Every pole of a four-pole changeover relay has one contact that swings between two fixed ones and switches 10 A at 250 V AC on either side; the yearly need is 2,000,000. It sits in a 1.2 mm hole near the end of a spring arm 0.25 mm thick and 2.4 mm wide. The fixed contacts, crowned and 2.4 mm across, face each other 1.9 mm apart, the open gap has to be 0.45 mm, the closed side is pressed with as little as 0.11 N, and partitions leave 3.6 mm of width for the swing.

Both ends of this rivet have to switch, so its second head is a working face too. The gap sets its thickness: 1.9 - 0.45 = 1.45 mm. Less the 0.25 mm arm, that leaves 0.6 mm for each head.

I use fine silver wire, which conducts well under a light force and is soft enough to close over a thin spring without bending it. Wear at 10 A is to be tested.

The first head is formed in the heading machine, the second when the contact is riveted into the arm. That one takes about 2 mm of free shank, or 1.7 diameters, short enough to upset without buckling.

Both heads are 2.4 mm across, the arm's full width, and grip it with a ring 0.6 mm wide round the 1.2 mm shank. Each face is crowned by 0.2 mm and touches near its middle even when the arm stands at a slight angle. In the 3.6 mm channel 0.6 mm stays free on each side.

CAD program (CadQuery, mm):

```python
"""Moving contact."""

import cadquery as cq

CONTACT_D = 2.4
CONTACT_CROWN = 0.2
RIVET_D = 1.2
MOVING_H = 0.6
ARM_T = 0.25
height = MOVING_H
grip = ARM_T
tail_h = MOVING_H

head_r, shank_r, end = CONTACT_D / 2, RIVET_D / 2, -grip - tail_h
crown_r = (head_r**2 + CONTACT_CROWN**2) / (2 * CONTACT_CROWN)

result = (
    cq.Workplane("XZ")
    .moveTo(0, height)
    .radiusArc((head_r, height - CONTACT_CROWN), crown_r)
    .lineTo(head_r, 0)
    .lineTo(shank_r, 0)
    .lineTo(shank_r, -grip)
    .lineTo(head_r, -grip)
    .lineTo(head_r, end + CONTACT_CROWN)
    .radiusArc((0, end), crown_r)
    .close()
    .revolve(360, (0, 0, 0), (0, 1, 0))
)
```
